The cap closes the lower end of an outrunner's rotor and links its magnets to the shaft at 60,000 rpm and 5 mN m. Take the underside of the shaft's flange as zero, up positive. The shaft's collar below it is 2.018 mm in diameter, and the propeller's hub bears upward at -2.6 mm with 0.93 N. A steel ring, 14 mm outside and 13 mm inside, starts at +0.2 and must run concentric. Twelve magnets, each 2.45 mm wide, are bonded inside the ring from +0.8 upward and need equal spacing. The fixed coils come down to +0.3 and need cooling air; their iron core is 11 mm across and comes down to +1.0. 80,000 are needed each year.

Concentricity decides the method: the lip that centres the steel ring and the bore for the shaft are turned in one chucking. 7075-T6 is light and strong enough to hold a press fit; the part is anodised.

The bore is 2.0 mm, 0.018 tight on the collar, and the hub runs down to -2.6 mm for grip length and to meet the propeller. The disc is 0.8 mm thick, and its floor lies at zero, which leaves 0.3 mm under the coils. The lip is 13.02 mm across, 0.02 tight in the ring, with a bevelled top to start it. Twelve slots, 2.5 mm wide and 0.6 mm deep, are milled into the lip; the teeth left between them space the magnets without a jig. Four curved windows let air through to the coils.

The part in OpenSCAD (millimetres):

```openscad
// Bell cap. Dished cap with a toothed lip that centres the flux ring and spaces the magnets, and four cooling windows.
// z = 0 lies 6.4 above the underside of the shaft's flange.

$fn = 96;
eps = 0.01;

BELL_D = 14.0;
BELL_BORE = 13.0;
BELL_TOP = -3.1;
FLUX_H = 3.1;
MAGNETS = 12;
CAP_Z = BELL_TOP - FLUX_H;
CAP_LIP_H = 0.6;
CAP_LIP_BORE = 11.4;
CAP_DISH = 0.2;
CAP_T = 1.0;
CAP_BEVEL = 0.7;
CAP_TOOTH_H = 0.6;  // teeth on the lip space the magnets
CAP_SLOT_W = 2.5;
CAP_HUB_D = 3.6;
CAP_HUB_END = -9.0;
CAP_LEAD_IN = 0.1;
CAP_WINDOWS = 4;
CAP_WINDOW_R = 4.0;
CAP_WINDOW_W = 2.5;
CAP_WINDOW_ARC = 36;
COLLAR_D = 2.0;  // the cap's bore, a stock reamer size; the shaft's collar is 0.018 larger
RING_PRESS = 0.02;

floor_z = CAP_Z - CAP_DISH;
back = CAP_Z - CAP_T;
hub = CAP_HUB_D / 2;
bore = COLLAR_D / 2;
lip = (BELL_BORE + RING_PRESS) / 2;
lip_top = CAP_Z + CAP_LIP_H + CAP_TOOTH_H;
rim = BELL_D / 2;

function polar(r, a) = [r * cos(a), r * sin(a)];

// A slot of width w along an arc of radius r, from the x axis to the given angle, with round ends.
module arc_slot(r, w, angle) {
    steps = 12;
    polygon([
        for (i = [0:steps]) polar(r + w / 2, angle * i / steps),
        for (a = [4:4:176]) polar(r, angle) + polar(w / 2, angle + a),
        for (i = [steps:-1:0]) polar(r - w / 2, angle * i / steps),
        for (a = [184:4:356]) polar(r, 0) + polar(w / 2, a)
    ]);
}

module body() {
    rotate_extrude()
        polygon([
            [bore, floor_z - CAP_LEAD_IN],
            [bore + CAP_LEAD_IN, floor_z],
            [CAP_LIP_BORE / 2, floor_z],
            [CAP_LIP_BORE / 2, lip_top],
            [lip - 0.15, lip_top],
            [lip, lip_top - 0.3],
            [lip, CAP_Z],
            [rim, CAP_Z],
            [rim, back + CAP_BEVEL],
            [rim - CAP_BEVEL, back],
            [hub, back],
            [hub, CAP_HUB_END + 0.2],
            [hub - 0.2, CAP_HUB_END],
            [bore, CAP_HUB_END]
        ]);
}

module tooth_gaps() {
    for (i = [0:MAGNETS - 1])
        rotate(i * 360 / MAGNETS)
            translate([CAP_LIP_BORE / 2 + 0.3 - 1, -CAP_SLOT_W / 2, lip_top - CAP_TOOTH_H])
                cube([2, CAP_SLOT_W, CAP_TOOTH_H + eps]);
}

module windows() {
    for (i = [0:CAP_WINDOWS - 1])
        rotate(i * 360 / CAP_WINDOWS)
            translate([0, 0, floor_z - CAP_T])
                linear_extrude(CAP_T + eps)
                    arc_slot(CAP_WINDOW_R, CAP_WINDOW_W, CAP_WINDOW_ARC);
}

difference() {
    body();
    tooth_gaps();
    windows();
}
```
